- Hangs a plastic hull under a drone's rigid core at one of four points, without passing the core's flexing on.
- Datum: the hull's outer belly face, upward positive.
- Core plate: underside at +70.4 mm, with a 6.6 mm hole, reached from above.
- Hull: 2 mm thick, locally up to 3 mm, with a 15 mm hole.
- Rubber washers, 20 mm outside, 11.5 mm bore and 3 mm thick, lie above and below the hull. They should be squeezed by about a tenth, whatever the torque on the screw.
- The lower joint is undone from below for service; the upper one must not turn with it.
- Load: about 150 N upward when someone lifts at the hull's nose, and 100 N in a hard landing.
- Yearly need: 400.

The load is small; what matters is the squeeze on the rubber. I let a shoulder and a spigot set it. The spigot is 12 mm in diameter and 7.4 mm long: 2 mm of hull plus two washers at 2.7 mm each. A steel washer under the screw stops on the spigot's end, so more torque doesn't crush the rubber. A 3 mm hull still fits, with the rubber squeezed by about a quarter.

In the 15 mm hole the spigot leaves 1.5 mm all round, so the hull can move. Above it the post is 18 mm thick, which gives the upper rubber a shoulder. The overall length is 73.1 mm.

The top is tapped M6 and the bottom M5, both 14 mm deep. The larger upper screw is set tighter, so undoing the lower one doesn't turn the post. It is a plain turned piece in 6061 bar.

The part in CadQuery (millimetres):

```python
"""Belly post. It carries the shell alone; its upper screw is the larger, so that the lower one cannot turn it.
It stands upright on z = 0, the spigot's lower end, which lies 2.7 below the hull's outer face."""

import cadquery as cq

ARM_Z = 355
POD_ROWS = [(238, 205, 545, 4), (239, 238, 580, 4), (266, 258, 610, 3.8), (335, 288, 634, 3.1), (410, 322, 645, 2.52), (452, 339, 650, 2.4), (482, 339, 650, 2.4),
            (560, 335, 606, 2.35), (612, 308, 524, 2.3), (654, 250, 420, 2.3), (682, 177, 322, 2.4), (706, 146, 250, 2.5), (723, 85, 140, 2.3), (727, 20, 35, 2)]
SKIN = 2
BOND = 0.1
UNDER = SKIN + BOND  # how far the hull's outer face lies inside the drone's outer surface
BELLY = POD_ROWS[0][0] + UNDER
PLATE_T, CORE_H = 2.5, 84
CORE_LOW = ARM_Z - CORE_H / 2
CORE_UNDER = CORE_LOW - PLATE_T
POST_D = 18
POST_SPIGOT = 12
CUSHION = (20, POST_SPIGOT - 0.5, 3)
CUSHION_SQUEEZE = 0.3
PITCH = {3: 0.5, 4: 0.7, 5: 0.8, 6: 1, 8: 1.25}


def tapped(size, depth):
    """A blind tapped hole, down from the origin, to cut away; the core hole runs three pitches on."""
    core = cq.Workplane("XY").circle((size - PITCH[size]) / 2).extrude(-(depth + 3 * PITCH[size]))
    return cq.Workplane("XY").circle(size / 2).extrude(-depth).union(core)


POST_SPIGOT_L, POST_Z = SKIN + 2 * (CUSHION[2] - CUSHION_SQUEEZE), BELLY - CUSHION[2] + CUSHION_SQUEEZE


def post_side(diameter, length, spigot=None):
    r = diameter / 2
    foot = [(spigot / 2 - 0.5, 0), (spigot / 2, 0.5), (spigot / 2, POST_SPIGOT_L), (r, POST_SPIGOT_L)] if spigot else [(r - 0.5, 0), (r, 0.5)]
    return [*foot, (r, length - 0.5), (r - 0.5, length)]


def post(diameter, length, low, high, spigot=None):
    """A round post with a tapped hole (size, depth) in each end."""
    return (
        cq.Workplane("XZ")
        .polyline([(0, 0), *post_side(diameter, length, spigot), (0, length)])
        .close()
        .revolve(360, (0, 0, 0), (0, 1, 0))
        .cut(tapped(*low).rotate((0, 0, 0), (1, 0, 0), 180))
        .cut(tapped(*high).translate((0, 0, length)))
    )


BELLY_POST = (POST_D, CORE_UNDER - POST_Z, (5, 14), (6, 14), POST_SPIGOT)

result = post(*BELLY_POST)
```
